At the top of a pool cleaner's body a blue ball hides a pipe junction and holds a foam float. It closes sideways round them, from two halves that part on the middle plane. Design the half.

Datum is the ball's centre on the body's axis, z toward the hose, in mm. The ASA body, 56 x 30 with round ends and 56 in the parting plane, enters from below and stops at z -2.5. Above it the junction narrows to a waist of 32.4 x 26.6 at z 8.5, widens to 34 x 33, then has a 39.4 stop from z 16.5 to 18.5. A neck of 40 starts there and must twist freely by hand. The float needs 39 cm³ round the junction, below the stop, and lifts less than 0.5 N.

It gets knocks and sun, in chlorinated water. With two per cleaner we need 60,000 a year.

One mould can serve both sides if the half mates with itself turned by 180 degrees. So each half has a 2 mm dowel on one side of the axis and a socket on the other, 26 mm out.

It is moulded in ASA, which can be welded along the parting plane and cemented to the body. The closed ball is 75 x 54 mm across, under its rings, with 2 mm walls; that leaves the float its room round the junction.

A collar reaches down over the body to z -35.5 with a 0.15 mm gap for cement. At the top the opening is 40.8 mm, so the neck turns with 0.4 mm all round.

A bulkhead just below the junction's stop, up to 1.4 mm thick at the ball's wall and thinned by its draft to 0.9 mm at the parting plane, keeps the float down and out of the neck's way. Five rings, 1 mm high, a cross rib and a keel mark the outside. The core runs out through the collar and the neck's opening, so two plates are enough.

The part in build123d (millimetres):

```python
"""Ball half."""

from functools import cache
from math import radians, tan
from build123d import *

WALL = 2.2
DRAFT = 1
CORE_DRAFT = 0.6
GLUE_GAP = 0.15
EASE = 0.3  # added to the radius of the bulkhead's hole round the junction
BODY_W = 56
BODY_T = 30
DOWEL_D = 2
DOWEL_L = 2.5
DOWEL_PLAY = 0.3
STUB_BORE = 30.4
NECK_AT = 338
STOP_T = 2
BALL_AT, BALL_W, BALL_T, BALL_L, BALL_WALL = 319.5, 75, 54, 69, 2
COLLAR_AT, COLLAR_WALL, COLLAR_BLEND = 284, 1.6, 3
RINGS, RING_AT, RING_PITCH, RING_H, RING_W = 5, 306.5, 7, 1, 1.6
KEEL_T, SPINE_W = 2, 1.2
BALL_BOSS_X, BALL_BOSS_AT, BALL_BOSS_D, BULKHEAD_T = 26, 337.2, 4.6, 1.5
NECK_D = 40
NECK_PLAY = 0.4
BULKHEAD_AT = NECK_AT - STOP_T - GLUE_GAP - BULKHEAD_T / 2
FAR = 200
LOW = (Align.CENTER, Align.CENTER, Align.MIN)


def slope(angle):
    return tan(radians(angle))


@cache
def ovoid(grow):
    """The ball's flattened form, larger all round by grow."""
    with BuildPart() as part:
        Sphere(1, rotation=(0, 0, 90))
        scale(by=(BALL_W / 2 + grow, BALL_T / 2 + grow, BALL_L / 2 + grow))
    return part.part


@cache
def ball_openings(grow=0):
    """The ways of the body and the neck into the ball."""
    with BuildPart() as part:
        with BuildSketch(Plane.XY.offset(-BALL_L)):
            SlotOverall(BODY_W + 2 * (GLUE_GAP + grow), BODY_T + 2 * (GLUE_GAP + grow))
        extrude(amount=BALL_L - 10)
        Cylinder(NECK_D / 2 + NECK_PLAY + grow, BALL_L, align=LOW)
    return part.part


@cache
def make_ball_half():
    """Two of these, turned to face each other, close round the junction and its float."""
    first, last = RING_AT - BALL_AT, RING_AT - BALL_AT + (RINGS - 1) * RING_PITCH
    skin, crest, room, openings = ovoid(0), ovoid(RING_H), ovoid(-BALL_WALL), ball_openings()
    dowel, socket = (Location((side * BALL_BOSS_X, 0, BALL_BOSS_AT - BALL_AT), (90, 0, 0)) for side in (1, -1))
    with BuildPart() as ribs:
        with BuildSketch(Plane.XZ):
            with Locations(*[(0, first + k * RING_PITCH) for k in range(RINGS)]):
                Rectangle(BALL_W + 10, RING_W)
        extrude(amount=BALL_T / 2 + 2, taper=CORE_DRAFT)
        with Locations((0, 0, (first + last) / 2)):
            Box(SPINE_W, BALL_T + 4, last - first)
        Box(FAR, KEEL_T, FAR)
        add(crest, mode=Mode.INTERSECT)
    with BuildPart() as bosses:
        # a bulkhead between the float and the junction's stop, with a dowel and a socket
        with BuildSketch(Plane.XZ.offset(BALL_T / 2)):
            with Locations((0, BULKHEAD_AT - BALL_AT)):
                Rectangle(BALL_W, BULKHEAD_T)
        extrude(amount=BALL_T / 2, dir=(0, 1, 0), taper=CORE_DRAFT)
        with Locations(dowel, socket):
            Cone(BALL_BOSS_D / 2, BALL_BOSS_D / 2 + BALL_T / 2 * slope(DRAFT), BALL_T / 2, align=LOW)
        Cylinder(STUB_BORE / 2 + WALL + EASE, BALL_L, mode=Mode.SUBTRACT)
        add(ovoid(-BALL_WALL / 2), mode=Mode.INTERSECT)
    with BuildPart() as part:
        add(skin)
        with BuildSketch(Plane.XY.offset(COLLAR_AT - BALL_AT)):
            SlotOverall(BODY_W + 2 * (GLUE_GAP + COLLAR_WALL), BODY_T + 2 * (GLUE_GAP + COLLAR_WALL))
        extrude(amount=BALL_L / 3)
        fillet(part.edges(Select.NEW), COLLAR_BLEND)
        split(bisect_by=Plane.XZ)
        add(ribs)
        split(bisect_by=Plane.XY.offset(COLLAR_AT - BALL_AT))
        add(openings, mode=Mode.SUBTRACT)
        add(room, mode=Mode.SUBTRACT)
        split(bisect_by=Plane.XZ)
        add(bosses)
        with Locations(dowel):
            Cylinder(DOWEL_D / 2, 2 * DOWEL_L)
        with Locations(socket):
            Cylinder((DOWEL_D + DOWEL_PLAY) / 2, 2 * DOWEL_L + 1, mode=Mode.SUBTRACT)
    return part.part


result = make_ball_half()
```
